Anchor for one lifting eye at the top corner of a mine switchgear cabinet.

- Eye: M10, shank 17 mm long, on a round collar of 25 mm. Datum: the eye's axis, at the seat under that collar.
- Load: about 1700 N straight up, when two of the four eyes carry the cabinet under a spreader beam.
- The load goes into a 2 mm steel upright, whose flat inner face is 36 mm wide and stands 15 mm from the eye's axis. The upright ends 38 mm below the seat at the front corners, and 20 mm below it at the rear ones. One design must serve both.
- The roof's top lies 4 to 5 mm under the seat. Its opening is 34 mm square about the axis; a collar cut to suit the part will close the gap. No water may get through (IP54).
- Upright and roof belong to a welded, powder-coated steel body.
- 1200 a year.

A pull of 1700 N has to pass from an M10 thread into thin sheet, through a roof that stays tight. I saw the block from 30 mm square S235 bar, drill and tap it, and weld it to the upright.

With the eye's axis 15 mm from the upright, a 30 mm square bar lies flat against it. It also seats the 25 mm collar fully, and passes the roof with 2 mm to spare all round.

The length of 70 mm comes from the front corners: 38 mm stands above the upright, and 32 mm is left to weld along. At the rear the lap is 50 mm. The eye's offset gives 1700 N × 15 mm = 25.5 N·m, or about 0.8 kN at each end of the shorter lap.

The thread is 20 mm deep for a 17 mm shank, in a hole of 24 mm. The hole is blind, because a through hole would lead water past the roof.

The model, in CadQuery:

```python
"""Lifting block."""

import cadquery as cq

LIFT_BLOCK = 30
LIFT_BLOCK_H = 70

result = (
    cq.Workplane("XY")
    .box(LIFT_BLOCK, LIFT_BLOCK, LIFT_BLOCK_H, centered=(True, True, False))
    .translate((0, 0, -LIFT_BLOCK_H))
    .cut(cq.Workplane("XY").circle(10 / 2).extrude(-24))
)
```
